Under each motor pod of our spraying drone hangs a painted metal stub, on which a nozzle can be fitted later. Until then its end needs a cover that takes knocks and comes off by hand.

The stub's end is flat and 32.8 mm across. Its side widens upward, to about 33.2 mm at 6 mm above the end. A 3 mm drain hole in the middle of the end must stay open. There is free room of 10 mm below the end and 10 mm around it, but other parts of the casting start 11 mm above the end.

The cover must stay on in rotor wash and vibration, in sun, water and chemical mist, with no loose hardware that could drop into a crop. Four go on each aircraft, so plan for 4,000 a year.

A stretchy cap needs no screw or clip, so I press it in EPDM, which stands sun and water well. Contact with oil-based chemicals should be tested.

The bore is 31.8 mm at the floor and 32.0 mm at the mouth. The stub is about 1 mm larger, so the rubber stretches by some 3 % and grips, yet a hand can still peel it off. It reaches 6 mm up the side.

The floor is 3 mm thick to take knocks, and the wall about 3.5 mm. The hole in the floor is 4.0 mm, widening to 4.2 mm, so it leaves the 3 mm drain clear even if the cap sits slightly off centre. A 1 mm bevel runs round the lower edge.

The model, in CadQuery:

```python
"""Stub cap."""

import cadquery as cq

STUB_D = 34
STUB_CAP_H = 9
DRAIN_D = 3

STUB_CAP = [
    (DRAIN_D / 2 + 0.6, -3),
    (STUB_D / 2 + 1.5, -3),
    (STUB_D / 2 + 2.5, -2),
    (STUB_D / 2 + 2.5, STUB_CAP_H - 3),
    (STUB_D / 2 - 1, STUB_CAP_H - 3),
    (STUB_D / 2 - 1.1, 0),
    (DRAIN_D / 2 + 0.5, 0),
]

result = cq.Workplane("XZ").polyline(STUB_CAP).close().revolve(360, (0, 0, 0), (0, 1, 0))
```
